A measuring cable ends at a panel socket beside an upright post, where the operator unplugs it by hand. Design the piece that carries the socket. The socket screws in from the front with an M16 × 1.5 thread 15 mm long, and its 19 mm hexagon bears on the mounting face. Taking the socket's axis in that face as datum, the post's near side is 46 mm to the right and runs from 5 mm in front of the face to 33 mm behind it, with its corners rounded to 7.5 mm. The post is painted mild steel. A snagged cable may pull forward with 200 N. The rig stands out in the rain, and 12 are built a year.

A flat tab welded edge-on to the post is enough. The front 2.5 mm of its edge lies over the post's rounded corner, where the gap grows to 0.4 mm; the weld fills it. I take 6.35 mm S235 plate, which gives the M16 × 1.5 thread four turns, so the socket needs no nut behind.

The tab is 40 mm wide and reaches 20 mm past the socket's axis, which leaves 12 mm of plate round the 16 mm hole and a full seat for the hexagon. The two free corners are rounded to 10 mm, since hands and cable pass there. If the cable snags, the weld line sees 200 × 46 / 269 = 34 MPa. The outline is laser-cut; the hole is then drilled and tapped.

CAD program (build123d, mm):

```python
"""Socket tab, welded to the post by its right edge.

The origin is on the socket's axis, in the middle of the plate's thickness; x points to the post, y up and z to the front. The socket's hexagon bears on the front face, z = 3.175.
"""

from build123d import *

T6 = 6.35
TUBE = 38.1
CONE_SOCKET_AT = (95, 325, 1200)
MID_POST_X = 160
CUT = Mode.SUBTRACT


def outline(*corners, finish=fillet):
    """A closed outline; a third number rounds that corner."""
    with BuildSketch(mode=Mode.PRIVATE) as shape:
        Polygon(*[c[:2] for c in corners], align=None)
        for corner in corners:
            if len(corner) > 2:
                finish(shape.vertices().sort_by_distance((*corner[:2], 0))[0], corner[2])
    return shape.sketch


def holes(d, *points):
    with Locations(*points):
        Circle(d / 2, mode=CUT)


def plate(thickness):
    """Gives the sketch its thickness, half to each side."""
    extrude(amount=thickness / 2, both=True)


post = MID_POST_X - TUBE / 2 - CONE_SOCKET_AT[0]
with BuildPart() as tab:
    with BuildSketch():
        add(outline((post, -20), (post, 20), (-20, 20, 10), (-20, -20, 10)))
        holes(16, (0, 0))
    plate(T6)

result = tab.part
```
